A padlock hasp turns on this pin, outdoors, on an upright door. Taking the middle of the hinge as datum:

- a moving knuckle, 22.5 mm long, sits at the centre;
- two fixed knuckles, each 11.95 mm long, end 23.5 mm above and below it;
- all three bores are 6.8 mm.

The hasp must turn freely by hand. The pin must stay in for good, with no end that a thief can unscrew or pull, and it may stand up to 3 mm beyond the knuckles at each end. The worst pull is 500 N across the pin, from the moving knuckle against the two fixed ones. The pin goes in during final assembly, after which no finishing is possible. Quantity: 200,000 a year.

Permanent retention from both ends suggests a headed pin whose tail is peened over in place. It is C10C wire, soft enough to spread cold, headed and pointed in one blow and zinc plated before fitting.

The shank is 6.5 mm, which leaves 0.3 mm of play in the bores. Its bending stress is 250 N × 11.9 mm / 27 mm³ = 110 MPa, and shear is only 250 N / 33.2 mm² = 7.5 MPa.

The head is 8 mm across and 0.8 mm high, so it overlaps the bore's edge by 0.6 mm. The tail is peened to the same diameter, 1.2 mm high, with a rounded edge. The heads stand 47 mm apart, the full length of the hinge. Before peening, the blank has a 0.8 mm chamfer that draws the knuckles into line as it goes through. The spread tail has the thinnest zinc and will rust first.

The model, in OpenSCAD:

```openscad
// Hinge pin, peened. With tail above 0 it is the pin before peening, its shank longer by that many mm.

$fn = 96;

PIN_D = 6.5;
HEAD_D = 8;
HEAD_H = 0.8;
HEAD_R = 0.3;
TAIL_H = 1.2;
TAIL_R = 0.6;    // peened to the head's diameter
PIN_LEAD = 0.8;  // the point that lines up the knuckles, before peening
WIDTH = 47;
tail = 0;

eps = 0.01;

// Half section of a disc on y = 0, its top edge rounded by r
module head_profile(h, r) {
    polygon(concat(
        [[0, 0], [HEAD_D / 2, 0]],
        [for (i = [0 : 24])
            [HEAD_D / 2 - r + r * cos(i * 90 / 24), h - r + r * sin(i * 90 / 24)]],
        [[0, h]]
    ));
}

module shank_profile() {
    top = WIDTH / 2 + eps;
    if (tail > 0) {
        bottom = -WIDTH / 2 - tail;
        polygon([
            [0, bottom],
            [PIN_D / 2 - PIN_LEAD, bottom],
            [PIN_D / 2, bottom + PIN_LEAD],
            [PIN_D / 2, top],
            [0, top]
        ]);
    } else {
        translate([0, -top])
            square([PIN_D / 2, 2 * top]);
    }
}

module pin() {
    rotate_extrude() {
        translate([0, WIDTH / 2])
            head_profile(HEAD_H, HEAD_R);
        shank_profile();
        if (tail <= 0)
            translate([0, -WIDTH / 2])
                mirror([0, 1])
                    head_profile(TAIL_H, TAIL_R);
    }
}

pin();
```
